A gripper's slider moves 10 mm up and down over a fixed aluminium shank and must not turn on it. One screw through the slider's wall does this, by running in a groove in the shank.

From the shank's axis outward: groove floor at 8.3 mm, shank surface at 10 mm, slider bore at 10.25 mm, slider's flat outside at 15 mm. The wall between is tapped M4. The groove is 3.2 mm wide and runs lengthwise.

The moulding can push the gripper off centre, which loads the screw's end sideways with about 40 N. It slides about a million times a year. The end must never be driven against the groove's floor, however hard the fitter turns. 1,200 a year.

A headless screw could be turned down until it jams the slider. This one has a head, 7 mm across and 4 mm high, that seats on the slider's flat and so fixes the depth. Threadlocker keeps it from working loose, which would let the slider turn.

From under the head to the tip it measures 6.5 mm. The tip then stands 8.5 mm from the axis, 0.2 mm clear of the groove's floor. The last 1.7 mm is a plain dog, 3 mm in diameter, with 0.2 mm of play in the groove. The thread ends outside the shank's surface, so only smooth metal slides. At 40 N the dog's shear stress is 40 / 7.1 = 6 MPa.

A relief of 3.1 mm under the head lets it seat flat. The 2.5 mm hexagon socket is 2 mm deep and stays within the head.

All of it is round but the socket, so the screw is turned from 303 stainless bar, which cuts freely and needs no plating on the dog. The socket is broached.

CAD program (CadQuery, mm):

```python
"""Guide screw. z = 0 is under the head, on the slider's flat, 15 mm from the shank's axis; the tip points down, toward that axis."""

from math import cos, radians, tan
import cadquery as cq

DOG_D = 3
DOG_L = 1.7
GUIDE_SCREW_L = 6.5
GUIDE_HEAD_D, GUIDE_HEAD_H, GUIDE_SOCKET, GUIDE_PILOT, GUIDE_SOCKET_DEEP = 7, 4, 2.5, 2.55, 2


def point(d):
    """Length of a 118 degree drill's point."""
    return d / 2 / tan(radians(59))


def drilled(d, depth):
    """A drilled hole from z = 0 down, with its point."""
    return (
        cq.Workplane("XZ")
        .polyline([(0, 0.5), (d / 2, 0.5), (d / 2, -depth), (0, -depth - point(d))])
        .close()
        .revolve(360, (0, 0), (0, 1))
    )


GUIDE_SCREW_OUTSIDE = [
    (0, -GUIDE_SCREW_L),
    (DOG_D / 2, -GUIDE_SCREW_L),
    (DOG_D / 2, DOG_L - GUIDE_SCREW_L),
    (2, DOG_L - GUIDE_SCREW_L + 0.5),
    (2, 0),
    (GUIDE_HEAD_D / 2, 0),
    (GUIDE_HEAD_D / 2, GUIDE_HEAD_H),
    (0, GUIDE_HEAD_H),
]
GUIDE_SCREW_RELIEF = (3.1, 4, -1.3, 0)

screw = (
    cq.Workplane("XZ")
    .polyline(GUIDE_SCREW_OUTSIDE)
    .close()
    .revolve(360, (0, 0), (0, 1))
    .faces("<Z").edges().chamfer(0.2)
    .faces(">Z").edges().chamfer(0.4)
)

d0, d1, z0, z1 = GUIDE_SCREW_RELIEF
relief = cq.Workplane("XY", origin=(0, 0, z0)).circle(d1 / 2).circle(d0 / 2).extrude(z1 - z0)
pilot = drilled(GUIDE_PILOT, GUIDE_SOCKET_DEEP + 0.4).translate((0, 0, GUIDE_HEAD_H))
key = (
    cq.Workplane("XY", origin=(0, 0, GUIDE_HEAD_H))
    .polygon(6, GUIDE_SOCKET / cos(radians(30)))
    .extrude(-GUIDE_SOCKET_DEEP)
)

result = screw.cut(relief).cut(pilot).cut(key)
```
